A quadcopter holds its height by a pressure sensor on its flight board, and gusts from the rotors inside the body would upset the reading. This part shields the sensor while still letting it breathe.

- It stands on the board, centred on the sensor. The board's front edge is 5.1 mm from that centre.
- Above it is a fixed plastic roof, 7 mm wide, 1.75 mm over the board.
- A circle of 3.5 mm over the sensor must stay free of material and adhesive.
- The board has 0.2 mm of upright play in its guides; this part should press it down lightly to stop it rattling.
- The board slides in under a ramp on the roof, with this part already in place.
- 50,000 a year.

Open-cell foam suits both needs: air pressure passes through it slowly, but a gust is damped. I make it a ring around the sensor, closed above by the roof, so the sensor breathes only through the foam.

The hole is 4 mm across. That leaves the sensor free, with some margin for placing the ring by hand, and the 7 mm roof still covers it with 1.5 mm on each side. The outside is 10 mm, about as large as the board's edge allows. At the roof's sides the air still has 1.5 mm of foam to cross.

At 2.5 mm thick the ring is squeezed by 30 % under the roof. That closes the joint and pushes the board down on its guides, yet it is soft enough to slide in under the ramp.

The ring is die-cut from adhesive-backed sheet. The hole is punched through foam and adhesive together, so no glue film is left over the sensor.

CAD program (FreeCAD, mm):

```python
"""Barometer foam."""

import FreeCAD as App
import Part
from FreeCAD import Vector

BAROMETER_FOAM = (10, 4, 2.5)  # a ring of open-cell foam round the sensor; it also holds the board down on its ribs


def rod(d, z0, z1):
    return Part.makeCylinder(d / 2, abs(z1 - z0), Vector(0, 0, min(z0, z1)))


foam = rod(BAROMETER_FOAM[0], 0, BAROMETER_FOAM[2])
foam = foam.cut(rod(BAROMETER_FOAM[1], 0, BAROMETER_FOAM[2]))

result = foam
Part.show(result)
```
